Between a wet deck and an upright control face, an instrument needs a sloping panel that sheds spilt acid, base and medium onto the deck and holds twelve dosing-line clips. Taking the level of the deck's top, 0.5 mm behind its rear edge, as datum (y back, z up), the slope starts at (0, 0) and rises at 42° to the back of the face at y = 96. A sponge seal presses on the panel's upright front at y = 0, from z = -10 to -2. M3 studs in the face point back at x = ±55 and ±137.5, z = 95. Side plates stand 330 apart and take two M4 screws each, 35 and 100 up the slope and 13 beneath it. The instrument runs on 230 V mains, and the panel is earthed through these screws, which are serrated, and through bare joint faces. The clips' M4 studs pass through at x = ±97, ±115 and ±133, 52 and 73 up the slope, and a rubber washer under each clip seals its hole. Sixty are needed a year.

One folded sheet gives a slope without a seam across the flow. I use 2 mm 5052, which bends at a 2 mm inside radius, cut by laser with every hole in the flat and then powder coated, with the side flanges' outer faces masked for the earth.

The slope is 96 / cos 42° = 129 mm long. At its foot an 18 mm tab turns straight down. Its flat front starts just under 2 mm below the corner, so the seal bears on flat metal. At the top a second tab rises about 14 mm behind the face and takes the four studs.

Side flanges, 21 mm deep, turn down under the slope and take the M4 screws where no liquid runs. The tabs are 320 mm wide, which leaves 5 mm at each end for the flanges' bends. Those open corners need sealant after assembly, and so does the whole seam between each flange's bend and its side plate, or spilt acid and base would eat at the bare earth joint and drip inside. The tabs are bent first and the flanges second.

The part in FreeCAD (millimetres):

```python
"""Apron. Lies along its slope, with its origin at the brief's datum; both tabs stand upright in the product.
The constants count y from the product's front and z from the bench, where the datum is y = 222, z = 168."""

import math
import FreeCAD as App
import Part
from FreeCAD import Vector

SIDES = (-1, 1)  # left, right
CLEAR = {2: 2.4, 2.5: 2.7, 3: 3.4, 4: 4.5, 5: 5.5}  # clearance holes, by thread diameter
WIDTH = 350
SIDE_T = 10
SHEET = 2  # the housing's sheet, bent at an inside radius of one thickness
FLANGE = 21
INNER = WIDTH / 2 - SIDE_T
DECK_Z = 168
CHEEK_Y, APRON_ANGLE = 222, 42
APRON_LOW, APRON_TOP, APRON_TAB = 150, 268, 160
FACE_Y, FACE_T, FACE_LOW = 315, 3, 258
TOWER_Y = FACE_Y + FACE_T
APRON_KNEE = DECK_Z + (TOWER_Y - CHEEK_Y) * math.tan(math.radians(APRON_ANGLE))
APRON_L = (TOWER_Y - CHEEK_Y) / math.cos(math.radians(APRON_ANGLE))
CLIP_XS = (97, 115, 133)
CLIP_RUNS = (52, 73)
PUMP_PITCH = 27.5


def polar(r, angle):
    return r * math.cos(math.radians(angle)), r * math.sin(math.radians(angle))


def outline(corners):
    """A face in XY through corners (point, radius)."""
    bends = []
    for i, (point, radius) in enumerate(corners):
        if not radius:
            bends.append((point, None, point))
            continue
        back = (corners[i - 1][0] - point).normalize()
        ahead = (corners[(i + 1) % len(corners)][0] - point).normalize()
        half = back.getAngle(ahead) / 2
        reach = radius / math.tan(half)
        middle = point + (back + ahead).normalize() * (radius / math.sin(half) - radius)
        bends.append((point + back * reach, middle, point + ahead * reach))
    edges = []
    for (start, middle, end), following in zip(bends, bends[1:] + bends[:1]):
        if middle is not None:
            edges.append(Part.Arc(start, middle, end).toShape())
        edges.append(Part.LineSegment(end, following[0]).toShape())
    return Part.Face(Part.Wire(edges))


def sheet_section(points, radii, t=SHEET):
    """The section of a bent sheet: points run along one face, with the metal on their left; radii are the inside ones."""
    points = [Vector(x, y, 0) for x, y in points]
    ways = [(b - a).normalize() for a, b in zip(points, points[1:])]
    near, far = [], []
    for point, r, come, go in zip(points, [0, *radii, 0], [ways[0], *ways], [*ways, ways[-1]]):
        other = point + Vector(0, 0, 1).cross(come + go) * (t / (1 + come.dot(go)))
        left = come.cross(go).z > 0
        near.append((point, r and r + t * left))
        far.append((other, r and r + t * (not left)))
    return outline(near + far[::-1])


def apron_section():
    up, over = polar(APRON_TOP - APRON_KNEE, 90 - APRON_ANGLE)
    return sheet_section([(APRON_L + up, over), (APRON_L, 0), (0, 0), polar(APRON_LOW - DECK_Z, 90 - APRON_ANGLE)], [SHEET, SHEET])


# The slope with its two upright tabs, drawn in YZ
section = apron_section()
section.Placement = App.Placement(Vector(-APRON_TAB, 0, 0), App.Rotation(Vector(1, 1, 1), 120))
tabs = section.extrude(Vector(2 * APRON_TAB, 0, 0))

# The slope with its two side flanges, drawn in XZ
section = sheet_section([(INNER, -FLANGE), (INNER, 0), (-INNER, 0), (-INNER, -FLANGE)], [SHEET, SHEET])
section.Placement = App.Placement(Vector(0, SHEET, 0), App.Rotation(Vector(1, 0, 0), 90))
flanges = section.extrude(Vector(0, APRON_L - 2 * SHEET, 0))

apron = tabs.fuse(flanges).removeSplitter()

# Screws into the side plates
holes = [Part.makeCylinder(CLEAR[4] / 2, SHEET, Vector(s * (INNER - SHEET), run, -13), Vector(s, 0, 0))
         for s in SIDES for run in (35, 100)]

# Studs through the upper tab
rise_y, rise_z = polar(FACE_LOW + 5 - APRON_KNEE, 90 - APRON_ANGLE)
holes += [Part.makeCylinder(4 / 2, SHEET, Vector(k * PUMP_PITCH, APRON_L + rise_y, rise_z), Vector(0, *polar(1, -APRON_ANGLE)))
          for k in (-5, -2, 2, 5)]

# Clips on the slope
holes += [Part.makeCylinder(CLEAR[4] / 2, SHEET, Vector(s * x, run, -SHEET))
          for s in SIDES for x in CLIP_XS for run in CLIP_RUNS]

result = apron.cut(holes)
Part.show(result)
```
